- Ends the sweeping tail of a pool cleaner: its jet makes the tail whip, and it carries a foam scrubber over the floor.
- Datum: the end of the tail's hose, which is soft, 12 mm in bore and 17 outside.
- A plastic collar lies round the hose from 12 to 42 mm back from the datum; its bore narrows from 17.4 to 16.2 mm.
- The scrubber is a foam tube, 78 mm long, 54 mm outside, 12 mm bore. It starts at the datum and must come off for renewal, but not by itself.
- Water: 2.2 bar. A jet of about 5 N is wanted at most.
- If the jet clogs, 3.5 bar on the hose's bore pushes the part out with 40 N.
- It drags on plaster and tile, in chlorinated water.
- 15,000 a year.

Three things share one axis: hose, foam and jet. A barb runs 22 mm back into the hose, with a 13 mm bead 18 mm back. The collar starts at 12 mm, so it squeezes the hose over the bead and holds it against the 40 N.

The body is 14 mm across, which stretches the foam's 12 mm bore so that it grips. A head of 16.6 mm stands past the foam's end and keeps it on; by hand, the foam still stretches over it. The head tapers to its end, 86 mm from the hose.

The bore narrows from 9 mm to a 4 mm outlet: 2 × 0.22 × 12.6 mm² = 5.5 N at best, less after losses in the hose.

Acetal wears slowly on tile. The mould parts along the axis, and one long slide forms the bore.

CAD program (build123d, mm):

```python
"""Tail tip. Its head stands out of the scrubber and keeps it on. The last collar squeezes the hose on its barb."""

from build123d import *

HOSE_BORE = 12
SCRUBBER_L = 78
TIP_D = 14
TIP_BARB_L = 22


def outline(points, plane=Plane.XZ):
    with BuildSketch(plane) as sketch:
        with BuildLine():
            Polyline(*points, close=True)
        make_face()
    return sketch.sketch


TIP_L = SCRUBBER_L + 8

barb, r = HOSE_BORE / 2, TIP_D / 2
with BuildPart() as tip:
    revolve(outline([(4.5, -TIP_BARB_L), (barb - 0.5, -TIP_BARB_L), (barb + 0.5, 4 - TIP_BARB_L), (barb, 4.5 - TIP_BARB_L), (barb, 0), (r, 0.2), (r, SCRUBBER_L), (r + 1.3, SCRUBBER_L + 0.3), (r + 1.3, SCRUBBER_L + 2.7),
                     (r - 2, TIP_L), (2, TIP_L), (2, TIP_L - 2), (3.5, TIP_L - 4)]), Axis.Z)

result = tip.part
```
